- One of two weights that balance a three-throw pump shaft. Together they must supply 640 g mm, so each gives 320 g mm.
- Shaft: 17 mm diameter, 2,700 rpm. A 3.5 mm conical dimple lies in the weight's middle plane, square to its heavy side.
- Room: 6 mm from that plane to the nearest part on the shaft; tunnel radius 39 mm.
- It enters the housing through a 60 mm round opening before the shaft is fed in.
- Must not shift in angle.
- Quantity: 4,000 a year.

A plain disc with its bore off centre does the job and needs no milling. In steel, 36 mm across and 10 mm thick, the full disc weighs 1,018 mm² × 10 mm × 0.00785 g/mm³ = 80 g. Set 4 mm off the shaft's axis, it gives 320 g mm. The bore lies on the axis, so it takes nothing away.

The disc leaves 1 mm to its neighbour, sweeps only 22 mm of the 39 mm radius and drops easily through the opening.

An M5 cone-point screw enters the dimple and sets place and angle together, but only if the disc is the right way round. Turned end for end, it takes the screw just as well, with its heavy side half a turn wrong. Before driving the screw, the fitter must see that the thickest wall, 13.5 mm against 5.5 mm opposite, points away from the two outer throws. Square to the heavy side the wall is 9 mm thick, enough to hold the whole screw. I turn the disc from free-cutting steel bar, then drill, ream and tap it.

The model, in CadQuery:

```python
"""Counterweight."""

import cadquery as cq

shaft_d = 17
weight_d = 36
weight_l = 10
weight_offset = 4

weight_screw = (
    cq.Workplane("XZ", origin=(-weight_offset, 0, 0))
    .circle(2.5)
    .extrude(25)
)

collar = (
    cq.Workplane("XY")
    .circle(weight_d / 2)
    .extrude(weight_l / 2, both=True)
    .edges("%CIRCLE")
    .chamfer(0.5)
    .faces(">Z")
    .workplane(origin=(-weight_offset, 0, 0))
    .hole(shaft_d)
    .cut(weight_screw)
)

result = collar
```
